This carriage joins a ball nut and four guide blocks to a load above a fixed cover, 1,000 a year, among chips and splash. With x from its idle end, y from centre and z from the slide's underside: block tops lie at z = 26, centred on x = 31 and 77, y = ±28.5, each with M3 threads 3 deep on 16 x 15; the nut (body 28 x 50, flange 48 x 10 with six M5 on a 38 circle, greased by a nipple on its rim) enters at x = 0 on z = 34; the ways out are side slots from a lip at y = 34 to 35.5, z = 41.5, over a ledge at z = 40 (notched 6 wide at y = ±36, so that the blocks' outer screws drop through with the carriage in one place), to a cover skirt at z = 48.5, y = 42, with the crown at z = 68; a bearing housing 33 wide, its top at z = 51.5, enters from the far end as far as x = 51. It carries 70 kg, perhaps on one side only, or 378 N along x, 50 mm above its top, and meets its stops with 2.3 kN.

The load has to go round the cover, so the section is a saddle with a thin neck through each slot and a wing outside it. All of that is constant along x and comes from a 6061-T6 extrusion, 108 long, with stock where the block seats and wing tops are milled.

The neck fills z = 41.5 to 47, with a groove for the lip that leaves 4.5 mm. With 70 kg on one wing it sees about 35 MPa. The wings are 9 thick and end at z = 70, clear of the cover, with five M5 threads each.

A housing 40 long holds the nut in a 28.5 bore, so the nut can find the screw's axis before it is tightened. Beyond it a tunnel 34 wide, its ceiling at z = 52.5, swallows the bearing housing.

The blocks on one side lie against a milled shoulder; the others stand 1 mm clear of the housing, and their 3.4 screw holes let them shift 0.2 mm either way to follow their rail. A pocket at the idle end lets a grease nozzle in through the slot.

CAD program (CadQuery, mm):

```python
"""Carriage. The idle end lies on x = 0."""

import math
import cadquery as cq

AXIS_Z = 34  # height of the screw
LEAD_IN = 0.5  # chamfer of bores and spigots
PITCH = {3: 0.5, 4: 0.7, 5: 0.8, 6: 1}
CLEAR = {3: 3.4, 4: 4.5, 5: 5.5}
BODY_W = 84
WALL_Z = 40
LEDGE_W = 8  # the built-in baffle: each wall turns inward under the side slot
LIP_W = 1.5
LIP_H = 1.5
EDGE_R = 0.4  # least radius of the extrusion dies
RAIL_Y = 28.5
RAIL_Z = 16
BLOCK_W = 20
BLOCK_H = 10
BLOCK_BX = 16
BLOCK_BY = 15
BLOCK_SCREW = 3
BLOCK_SPAN = 46
CARRIAGE_L, CARRIAGE_W, WING_T, WING_LOW, WING_TOP = 108, 104, 9, 41.5, 70
WING_HOLES = [-46.5, -32.5, 0, 32.5, 46.5]  # from the middle of a wing
WING_SCREW, WING_CHAMFER = 5, 0.4
WING_THREAD = 10
NECK_TOP = 47  # passes under the roof's skirt
SADDLE_Y, SADDLE_TOP, SADDLE_R = 32.5, 62, 10
LIP_CLEAR = 1  # between the ledge's lip and its groove under the neck
FOOT_Y, FOOT_T = 39, 3.5
KEEL_Y, KEEL_Z, KEEL_END = 19, 16.5, 40  # the nut's housing between the blocks, as extruded
DATUM_H, BLOCK_FLOAT = 3, 1  # the near blocks lie against a milled shoulder; the far ones find their place on their rail
TUNNEL_Y, TUNNEL_Z, TUNNEL_R = 17, 52.5, 8.5  # passes over the bearing housing
RECESS_D = 50  # for the nut's flange
POCKET_Y, POCKET_Z, POCKET_W, POCKET_H, POCKET_DEEP, POCKET_R = 28.5, 45, 19, 15, 11, 4.5  # for the nipple and the gun's nozzle
SADDLE_SINK_D, SADDLE_SINK = 6, 8.5
NUT_SCREW, NUT_THREAD = 5, 9.5  # the ball nut's six screws
NUT_ROOM = 28.5  # the ball nut finds the screw's axis in this bore before its flange is tightened
FLANGE_T = 10
FLANGE_PCD = 38
FLANGE_ANGLES = [0, 45, 135, 180, 225, 315]
BLOCK_TOP = RAIL_Z + BLOCK_H
WING_Y = (CARRIAGE_W - WING_T) / 2
LEDGE_Y, LIP_Z = BODY_W / 2 - LEDGE_W, WALL_Z + LIP_H
DATUM_Y = RAIL_Y - BLOCK_W / 2
KEEL_SIDES = [-DATUM_Y, DATUM_Y - BLOCK_FLOAT]
BLOCK_XS = [CARRIAGE_L / 2 + side * BLOCK_SPAN / 2 for side in (-1, 1)]
BLOCK_SCREW_XS = [x + side * BLOCK_BX / 2 for x in BLOCK_XS for side in (-1, 1)]
INNER_ROW = [(x, side * (RAIL_Y - BLOCK_BY / 2)) for side in (-1, 1) for x in BLOCK_SCREW_XS]
OUTER_ROW = [(x, side * (RAIL_Y + BLOCK_BY / 2)) for side in (-1, 1) for x in BLOCK_SCREW_XS]
WING_ROW = [(CARRIAGE_L / 2 + x, side * WING_Y) for side in (-1, 1) for x in WING_HOLES]
FLANGE_HOLES = [(FLANGE_PCD / 2 * math.cos(math.radians(a)), AXIS_Z + FLANGE_PCD / 2 * math.sin(math.radians(a))) for a in FLANGE_ANGLES]


def both_sides(half):
    """A closed outline from its right half."""
    return half + [(-y, z, r) for y, z, r in reversed(half)]


def outline(corners):
    """A sketch through the corners, each rounded by its radius."""
    sketch = cq.Sketch().polygon([c[:2] for c in corners + corners[:1]])
    for radius in sorted({c[2] for c in corners} - {0}):
        spots = [c[:2] for c in corners if c[2] == radius]
        sketch = (
            sketch.reset()
            .vertices()
            .filter(lambda v: any(math.dist(v.toTuple()[:2], s) < 1e-6 for s in spots))
            .fillet(radius)
        )
    return sketch.reset()


def carriage_section(stock=0):
    """The extrusion has stock on the block seats and the wing tops."""
    side, groove_y, groove_z, e = CARRIAGE_W / 2, LEDGE_Y + LIP_W + LIP_CLEAR, LIP_Z + LIP_CLEAR, EDGE_R
    return both_sides([
        (KEEL_Y, KEEL_Z, 3), (KEEL_Y, BLOCK_TOP - stock, 0), (FOOT_Y, BLOCK_TOP - stock, 0), (FOOT_Y, BLOCK_TOP + FOOT_T, e),
        (SADDLE_Y, BLOCK_TOP + FOOT_T, e), (SADDLE_Y, groove_z, 1), (groove_y, groove_z, e), (groove_y, WING_LOW, e),
        (side, WING_LOW, e), (side, WING_TOP + stock, 0), (side - WING_T, WING_TOP + stock, 0), (side - WING_T, NECK_TOP, e),
        (SADDLE_Y, NECK_TOP, e), (SADDLE_Y, SADDLE_TOP, SADDLE_R),
    ])


def tap_drill(d):
    return d - PITCH[d]


def drilled_depth(d, thread):
    return thread + 2.5 * PITCH[d]


def tapped_hole(d, thread, drilled=None):
    """A blind thread under z = 0, with the drill's run-on and point below it."""
    core, deep = tap_drill(d) / 2, drilled or drilled_depth(d, thread)
    return (
        cq.Workplane("XZ")
        .polyline([(0, 0), (0, -deep - core * math.tan(math.radians(20))), (core, -deep), (core, -thread), (d / 2, -thread), (d / 2, 0)])
        .close()
        .revolve(360, (0, 0, 0), (0, 1, 0))
    )


def is_rim(edge, x, d):
    """Whether the edge is round, of diameter d, and lies at x."""
    return edge.geomType() == "CIRCLE" and abs(edge.radius() - d / 2) < 1e-4 and abs(edge.Center().x - x) < 1e-4


section = outline(carriage_section())
wing_hole, nut_hole = tapped_hole(WING_SCREW, WING_THREAD), tapped_hole(NUT_SCREW, NUT_THREAD, BLOCK_SCREW_XS[0] - FLANGE_T)

carriage = cq.Workplane("YZ").placeSketch(section).extrude(CARRIAGE_L)
carriage = carriage.faces(">Z").edges().chamfer(WING_CHAMFER)

tunnel = (
    cq.Workplane("XY", origin=(CARRIAGE_L, 0, 0))
    .rect(2 * (CARRIAGE_L - KEEL_END), 2 * TUNNEL_Y)
    .extrude(TUNNEL_Z)
    .edges("|Z")
    .fillet(TUNNEL_R)
)
carriage = carriage.cut(tunnel)

# the keel's sides; beyond its end only the near blocks' shoulder goes on
keel = cq.Workplane("XY", origin=(0, KEEL_SIDES[0], 0)).box(KEEL_END, KEEL_SIDES[1] - KEEL_SIDES[0], BLOCK_TOP, centered=False)
shoulder = cq.Workplane("XY", origin=(0, KEEL_SIDES[0], 0)).box(CARRIAGE_L, DATUM_Y, BLOCK_TOP, centered=False)
sides = (
    cq.Workplane("XY")
    .box(CARRIAGE_L, CARRIAGE_W, BLOCK_TOP, centered=(False, True, False))
    .cut(keel)
    .cut(shoulder)
)
carriage = carriage.cut(sides)
carriage = carriage.cut(
    cq.Workplane("XY", origin=(KEEL_END, 0, 0))
    .box(CARRIAGE_L, CARRIAGE_W, BLOCK_TOP - DATUM_H, centered=(False, True, False))
)

# recess for the nut's flange
carriage = carriage.cut(cq.Workplane("YZ").center(0, AXIS_Z).circle(RECESS_D / 2).extrude(FLANGE_T))

# the nipple looks out through the far side slot, past the wing's end
pocket = (
    cq.Workplane("YZ")
    .center(POCKET_Y, POCKET_Z)
    .rect(POCKET_W, POCKET_H)
    .extrude(POCKET_DEEP)
    .edges("|X")
    .fillet(POCKET_R)
)
carriage = carriage.cut(pocket)

carriage = carriage.cut(cq.Workplane("YZ").center(0, AXIS_Z).circle(NUT_ROOM / 2).extrude(CARRIAGE_L))
flange_seat = cq.Plane(origin=(FLANGE_T, 0, 0), xDir=(0, -1, 0), normal=(-1, 0, 0))
carriage = carriage.cut(
    cq.Workplane(flange_seat)
    .pushPoints(FLANGE_HOLES)
    .eachpoint(lambda loc: nut_hole.val().moved(loc), True)
)
carriage = carriage.edges().filter(lambda e: is_rim(e, FLANGE_T, NUT_ROOM)).chamfer(LEAD_IN)

carriage = (
    carriage.copyWorkplane(cq.Workplane("XY", origin=(0, 0, SADDLE_TOP)))
    .pushPoints(INNER_ROW)
    .cboreHole(CLEAR[BLOCK_SCREW], SADDLE_SINK_D, SADDLE_SINK)
)
# these screws drop through the neck and the ledge onto the foot
carriage = (
    carriage.copyWorkplane(cq.Workplane("XY", origin=(0, 0, NECK_TOP)))
    .pushPoints(OUTER_ROW)
    .cboreHole(CLEAR[BLOCK_SCREW], SADDLE_SINK_D, NECK_TOP - WING_LOW)
)

carriage = carriage.cut(
    cq.Workplane("XY", origin=(0, 0, WING_TOP))
    .pushPoints(WING_ROW)
    .eachpoint(lambda loc: wing_hole.val().moved(loc), True)
)
carriage = carriage.faces(">Z").edges("%CIRCLE").chamfer(WING_CHAMFER)

result = carriage
```
